- In a three-phase motor, this part holds four copper hoops apart while 24 coil ends are joined to them.
- Hoops: strip 1 mm thick and 4 mm high, on edge, at mean radii of 79.4, 83.0, 86.6 and 90.2 mm from the motor's axis. Tabs rise 6.5 mm from their upper edges.
- Coil ends: 1.06 mm wire, two per tooth on twelve teeth 30° apart, 9.5 mm either side of the tooth's middle. Each comes up from below and rises against the inner face of its hoop. Seen from the tabs' side, the anticlockwise end of each pair goes to the innermost hoop; the clockwise ends go, clockwise from tooth to tooth, to the hoops at 83.0, 90.2 and 86.6 mm in turn.
- Seat: twelve posts at 87 mm radius, 5.9 mm across at the top, each with a 3.3 mm hole.
- Room: a brake of 74 mm radius inside, the motor frame's bore of 93.5 mm radius outside.
- 200 V between hoops, 125 °C, cast in resin afterwards.
- 6,000 a year.

Four live hoops only 3.6 mm apart need walls between them that stay put close to the brazing, so I mould one ring in PPS with 40 % glass. It runs from 76.6 to 93.0 mm radius and is 6 mm high.

Each groove is 1.6 mm wide at its floor, which leaves a 2 mm wall to the next, and 0.9 mm where a wire's hole cuts into that wall. The floor is 1.5 mm thick. A 4 mm strip then lies 0.5 mm below the rim, and only its tabs stand out, by 6 mm, for the brazing tongs. PPS melts near 280 °C, far below brazing heat, so the tongs must grip the tabs near their tops and be quick.

The 24 wires have to find their holes together, so each 1.5 mm hole starts as a 2.7 mm funnel on the underside. Four pegs, 3 mm across, drop into four of the posts and fix the angle.

The rim clears the frame by only 0.5 mm, and a gate's stub would touch. The four gates therefore sit on flats 0.6 mm deep.

The model, in CadQuery:

```python
"""Bar carrier."""

import math
import cadquery as cq

TEETH = 12
PEG_R = 87
PEG_D = 3
PEG_L = 3
TAIL_Y = 9.5
WIRE_D = 1.06
BAR_T = 1
BAR_PITCH = 3.6
STAR_R = 79.4
CARRIER_H, CARRIER_FLOOR, CARRIER_GROOVE, TAIL_HOLE, TAIL_FUNNEL = 6, 1.5, 1.6, 1.5, 2.7
GATES, GATE_FLAT = 4, 0.6  # flats on the carrier's rim keep the gates' vestiges off the frame's bore
TOOTH_ANGLES = [(k + 0.5) * 360 / TEETH for k in range(TEETH)]
BAR_R = {name: STAR_R + k * BAR_PITCH for k, name in enumerate(("Star", "U", "W", "V"))}


def lean(height, angle):
    return height * math.tan(math.radians(angle))


def on_tooth(angle, x, y):
    a = math.radians(angle)
    return x * math.cos(a) - y * math.sin(a), x * math.sin(a) + y * math.cos(a)


def tails():
    """Each coil's two ends: (tooth angle, distance out along the tooth, offset across it, bar). They rise on the inner side of their bars."""
    ends = [(angle, y, bar) for k, angle in enumerate(TOOTH_ANGLES) for y, bar in ((TAIL_Y, "UVW"[k % 3]), (-TAIL_Y, "Star"))]
    return [(angle, math.sqrt((BAR_R[bar] - (BAR_T + WIRE_D) / 2) ** 2 - y**2), y, bar) for angle, y, bar in ends]


TAIL_HOLES = [on_tooth(angle, x, y) for angle, x, y, _ in tails()]
CARRIER_R = (STAR_R - BAR_PITCH + CARRIER_GROOVE / 2, max(BAR_R.values()) + BAR_PITCH - CARRIER_GROOVE / 2)
UNDERSIDE = cq.Plane(origin=(0, 0, 0), xDir=(-1, 0, 0), normal=(0, 0, -1))

slope, half = lean(CARRIER_H, 1), CARRIER_GROOVE / 2
grooves = [p for r in sorted(BAR_R.values(), reverse=True)
           for p in ((r + half + slope, CARRIER_H), (r + half, CARRIER_FLOOR), (r - half, CARRIER_FLOOR), (r - half - slope, CARRIER_H))]

carrier = (
    cq.Workplane("XZ")
    .polyline([(CARRIER_R[0], 0), (CARRIER_R[1], 0), (CARRIER_R[1] - slope, CARRIER_H), *grooves, (CARRIER_R[0] + slope, CARRIER_H)])
    .close()
    .revolve(360, (0, 0, 0), (0, 1, 0))
)
gate_flats = (
    cq.Workplane("XY")
    .polarArray(CARRIER_R[1], 0, 360, GATES)
    .rect(2 * GATE_FLAT, CARRIER_R[1] / 2)
    .extrude(CARRIER_H, taper=-1)
)
pegs = (
    cq.Workplane("XY")
    .polarArray(PEG_R, TOOTH_ANGLES[1], 360, 4)
    .circle(PEG_D / 2)
    .extrude(-PEG_L)
    .faces("<Z")
    .edges()
    .chamfer(0.4)
)
carrier = (
    carrier.cut(gate_flats)
    .copyWorkplane(cq.Workplane(UNDERSIDE))
    .pushPoints(TAIL_HOLES)
    .cskHole(TAIL_HOLE, TAIL_FUNNEL, 90)
    .union(pegs)
)

result = carrier
```
